- Lifts one corner of a toy drone, turning anticlockwise seen from above.
- Origin: top of the spacer that it stands on, on the shaft's axis; mm.
- Shaft: 1.97 across, rising to z 14.1, with a flat 0.7 from the axis over its top 7. A 1.25 cross hole at z 11.1 is square to the flat and takes a 1.2 x 6 screw.
- Motor tower: centred 14.7 from the axis, 11.4 across, top at z 2.6.
- Neighbouring rotor axes: 160 away. Tips must stay within 75 of their own axis.
- Needs 0.61 N of lift from 6.2 mN m at 7,200 rpm.
- Hits grass, walls and fingers; users replace it with a small screwdriver.
- 200,000 a year.

Because it will hit things, I mould it in PP, which bends and springs back where a stiffer plastic would snap.

The shaft offers 4.7 W. A disc of 60 mm radius needs at least 2.9 W for 0.61 N, so moderately good blades will do. It also leaves 40 mm to a neighbour of the same size. There are two blades, widest near the root. Their pitch falls from 24 degrees at the axis to 16 at the tip, and their thickness from 1.5 to 1 mm. The blades sit high on the hub and pass over the motor tower. The thrust needs a test.

Inside the hub, a land fits the shaft's flat and takes the torque, so the screw has only the lift to carry. The land also turns the hub until the holes meet. A cross boss about 6.2 mm long gives the screw thread on both sides of the shaft, in a 1 mm pilot.

The part in FreeCAD (millimetres):

```python
"""Propeller A, on the shaft's axis. Heights here start 21.4 below the top of the spacer, so the hub's foot is at z 21.4."""

import math
import FreeCAD as App
import Part
from FreeCAD import Vector

WALL = 0.9
DRAFT = 0.6
BUSH_BORE = 2
SHAFT_Z = -8.5
SHAFT_L = 44
SHAFT_FLAT, SHAFT_FLAT_L = 0.7, 7  # from the axis; it clocks and drives the propeller
SLIP = 0.2
COWL_TOP = 18
TUBE_TOP = COWL_TOP - WALL - SLIP
SLEEVE_L = 4.5
PROP_R = 60
PROP_Z = TUBE_TOP + SLEEVE_L  # foot of the hub
HUB_D, HUB_TOP, HUB_FOOT = 4, 37.5, 0.5
BLADE_Z = 35.3
BLADE_OUTLINE = [(0.5, 1.5), (7, 4), (PROP_R, 2.6), (PROP_R, -6.8), (10, -14.2), (4.8, -5.5), (0.5, -1.5)]  # radius, ahead of the hub
BLADE_CORNERS = [3, 2.5, 3.5, 2, 1.5]
BLADE_ROOT, BLADE_TIP = (5, 17.5, 24, 1.5), (3.2, 7.5, 16, 1)  # ahead, behind, pitch angle, thickness
BLADE_EDGE, BLADE_CAMBER = 0.65, 0.05
CROSS_SCREW_Z = 32.5
CROSS_BOSS = 6.2
CROSS_PILOT = 1


def slope(angle):
    return math.tan(math.radians(angle))


def peg(d, root, tip, taper=DRAFT):
    """A round boss or core pin along z: d across at its tip, wider by the draft toward its root."""
    height, foot = abs(tip - root), Vector(0, 0, min(root, tip))
    if not taper:
        return Part.makeCylinder(d / 2, height, foot)
    ends = (d / 2 + height * slope(taper), d / 2)
    return Part.makeCone(*(ends if tip > root else ends[::-1]), height, foot)


def rib(length, width, root, tip, corner, taper=DRAFT):
    """A rib, pad or pocket along z: length by width at its tip, wider by the draft toward its root."""
    x, y = length / 2 - corner, width / 2 - corner
    sections = []
    for z, r in ((tip, corner), (root, corner + abs(tip - root) * slope(taper))):
        arcs = [
            Part.makeCircle(r, Vector(cx, cy, z), Vector(0, 0, 1), 90 * k, 90 * (k + 1))
            for k, (cx, cy) in enumerate([(x, y), (-x, y), (-x, -y), (x, -y)])
        ]
        edges = []
        for k, arc in enumerate(arcs):
            following = arcs[(k + 1) % 4]
            edges += [arc, Part.makeLine(arc.Vertexes[-1].Point, following.Vertexes[0].Point)]
        sections.append(Part.Wire(edges))
    return Part.makeLoft(sections, True, True)


def blade_line(r, side):
    """Points across the blade's blank at radius r, from its front: on the top (1), the middle (0) or the underside (-1)."""
    ahead, behind, pitch, thick = (a + (b - a) * r / PROP_R for a, b in zip(BLADE_ROOT, BLADE_TIP))
    chord, hub, points = ahead + behind, ahead / (ahead + behind), []
    for k in range(7):
        u = k / 6
        camber = 4 * BLADE_CAMBER * chord * (u * (1 - u) - hub * (1 - hub))
        depth = BLADE_EDGE + (thick - BLADE_EDGE) * 6.75 * u * (1 - u) ** 2 if u < 1 / 3 else BLADE_EDGE + (thick - BLADE_EDGE) * (1 - ((u - 1 / 3) * 1.5) ** 2)
        y = ahead - u * chord
        points.append(Vector(r, y, BLADE_Z + y * slope(pitch) + camber + side * depth / 2))
    return points


def spline(points):
    curve = Part.BSplineCurve()
    curve.interpolate(points)
    return curve.toShape()


BLADE_STATIONS = [(PROP_R + 12) * k / 4 for k in range(5)]


def propeller():
    """The anticlockwise propeller."""
    shaft_top, key = SHAFT_Z + SHAFT_L, SHAFT_FLAT + 0.03
    key_foot = shaft_top - SHAFT_FLAT_L + 0.5

    sections = []
    for r in BLADE_STATIONS:
        top, under = blade_line(r, 1), blade_line(r, -1)
        sections.append(Part.Wire([spline(top), Part.makeLine(top[-1], under[-1]), spline(under[::-1]), Part.makeLine(under[0], top[0])]))
    blank = Part.makeLoft(sections, True, False, False, 8)
    outline = [Vector(x, y, PROP_Z) for x, y in BLADE_OUTLINE[::-1]]
    plan = Part.Face(Part.makePolygon(outline + outline[:1])).extrude(Vector(0, 0, HUB_TOP))
    for (x, y), radius in zip(BLADE_OUTLINE[1:], BLADE_CORNERS):
        plan = plan.makeFillet(radius, [e for e in plan.Edges if math.hypot(e.CenterOfMass.x - x, e.CenterOfMass.y - y) < 1e-3])
    blade = blank.common(plan)

    hub = peg(HUB_D, BLADE_Z, PROP_Z)
    hub = hub.makeChamfer(HUB_FOOT, [e for e in hub.Edges if abs(e.CenterOfMass.z - PROP_Z) < 1e-3])
    cap = peg(HUB_D + 2 * (BLADE_Z - PROP_Z) * slope(DRAFT) - 0.4, BLADE_Z, HUB_TOP, 5)
    cap = cap.makeFillet(0.9, [e for e in cap.Edges if abs(e.CenterOfMass.z - HUB_TOP) < 1e-3])
    boss = rib(CROSS_BOSS - 0.04, 3, BLADE_Z + 1.2, CROSS_SCREW_Z - 1.6, 0.6)  # boss of the cross screw
    boss = boss.rotated(Vector(0, 0, 0), Vector(0, 0, 1), 90)
    prop = hub.fuse(cap).removeSplitter()
    prop = prop.fuse(boss).removeSplitter()
    prop = prop.multiFuse([blade, blade.rotated(Vector(0, 0, 0), Vector(0, 0, 1), 180)]).removeSplitter()
    prop = prop.cut(peg(BUSH_BORE, PROP_Z, shaft_top + 0.1, 0))

    # key for the shaft's flat, with a lead-in
    profile = [(key, shaft_top + 0.5), (key, key_foot + 0.8), (BUSH_BORE / 2 + 0.1, key_foot), (BUSH_BORE / 2 + 0.1, shaft_top + 0.5)]
    points = [Vector(-BUSH_BORE / 2, y, z) for y, z in profile]
    flat = Part.Face(Part.makePolygon(points + points[:1])).extrude(Vector(BUSH_BORE, 0, 0))
    prop = prop.fuse(flat).removeSplitter()

    prop = prop.cut(peg(BUSH_BORE, PROP_Z, PROP_Z + 0.4, 30))
    length = CROSS_BOSS + 1
    prop = prop.cut(Part.makeCylinder(CROSS_PILOT / 2, length, Vector(0, -length / 2, CROSS_SCREW_Z), Vector(0, 1, 0)))
    return prop.removeSplitter()


result = propeller()
Part.show(result)
```
